We need 2,000 of these a year, two per machine. Each sits on an M6 bolt between a rod end and a flat steel face, so that the rod can swing across that face without touching it.

Measured from the rod's mid-plane, the ball's flat end is at 4.5 mm and is 9 mm across. The eye reaches 3.4 mm, the round shank 5 mm, and the hexagons further along 6.4 mm. One flat face is a crank disc with a 6.3 mm slot for the bolt and two screw heads 2.2 mm high, which the shank passes over. The other is a plain lug.

The bolt clamps the disc with 2,100 N; the rod brings 280 N either way. The motor's bearings allow at most 4.5 mm between ball and disc. Buffer can drip on both places.

With the ball directly on the disc, the rod's shank would foul it: 5 mm against 4.5 mm. A length of 4 mm puts the flat face at 8.5 mm. The shank then clears the screw heads by 1.3 mm and the hexagons clear the disc by 2.1 mm, within the 4.5 mm allowed.

The outside is 16 mm because of the slot. The ball's 9 mm face would bridge it on only 12 mm², at about 175 MPa, and would dig in. The spacer bears on 103 mm², at 20 MPa.

The bore is 6.2 mm, an easy fit on M6. A plain ring is quickly turned from bar, and 303 stainless, passivated, stands the drips.

CAD program (FreeCAD, mm):

```python
"""Spacer."""

import FreeCAD as App
import Part
from FreeCAD import Vector

M6_CLEAR = 6.2
SPACER_D = 16
SPACER_L = 4
outside = SPACER_D
bore = M6_CLEAR
length = SPACER_L

ring = Part.makeCylinder(outside / 2, length)
hole = Part.makeCylinder(bore / 2, length + 2, Vector(0, 0, -1))

result = ring.cut(hole)
Part.show(result)
```
